The motor controller of a spraying drone sits in a metal case that closes on a flat metal lid. Keep hose water and pesticide out of that joint.

Datum is the middle of the case's mouth. The rim measures 111 x 48 mm outside, with 5 mm corner radii and a wall 2 mm thick. Four round stops, 5.5 mm in diameter, stand at (±50, ±18.5) mm. They touch the lid and leave a gap of 1.2 mm between rim and lid all round. Screws pass through the stops, so tightening doesn't change the gap. The electronics fill the middle and need it open.

The case gets warm in flight and is hosed cold afterwards, and dealers open it for repairs. 18,000 a year.

The stops fix the gap at 1.2 mm, so the thickness sets the squeeze. A 1.5 mm sheet is pressed by 0.3 mm, a fifth, which seals without bulging out much. Silicone stays elastic through the heating and cooling and comes off clean when a dealer opens the case.

A flat ring cut from sheet on a steel-rule die needs only a cheap tool. It is 112 x 49 mm outside, 0.5 mm proud of the case all round. Along the sides the band is 3.5 mm wide, enough to cover the 2 mm wall and still be handled.

At the corners the window is cut off at 45 degrees. That leaves about 3.1 mm of rubber on every side of the four 5.8 mm holes, which drop over the stops and place the gasket.

The part in CadQuery (millimetres):

```python
"""Case gasket, lying on the lid at z = 0. The middle of the case's mouth is at x = -21.5, y = 0."""

import cadquery as cq

CASE_IN, CASE_OUT, CASE_HALF, CASE_CORNER = -77, 34, 24, 5
CASE_EDGE = 5.5
STOP_D = 5.5

CASE_LENGTH, CASE_WIDTH = CASE_OUT - CASE_IN, 2 * CASE_HALF
CASE_MIDDLE = ((CASE_IN + CASE_OUT) / 2, 0, 0)

CASE_GASKET_T, CASE_GASKET_HOLE = 1.5, STOP_D + 0.3

window = (
    cq.Workplane("XY", origin=CASE_MIDDLE)
    .rect(CASE_LENGTH - 2 * 3, CASE_WIDTH - 2 * 3)
    .extrude(CASE_GASKET_T)
    .edges("|Z")
    .chamfer(16.5 - 3)
)

screw_holes = (
    cq.Workplane("XY", origin=CASE_MIDDLE)
    .rarray(CASE_LENGTH - 2 * CASE_EDGE, CASE_WIDTH - 2 * CASE_EDGE, 2, 2)
    .circle(CASE_GASKET_HOLE / 2)
    .extrude(CASE_GASKET_T)
)

gasket = (
    cq.Workplane("XY", origin=CASE_MIDDLE)
    .rect(CASE_LENGTH + 2 * 0.5, CASE_WIDTH + 2 * 0.5)
    .extrude(CASE_GASKET_T)
    .edges("|Z")
    .fillet(CASE_CORNER)
    .cut(window)
    .cut(screw_holes)
)

result = gasket
```
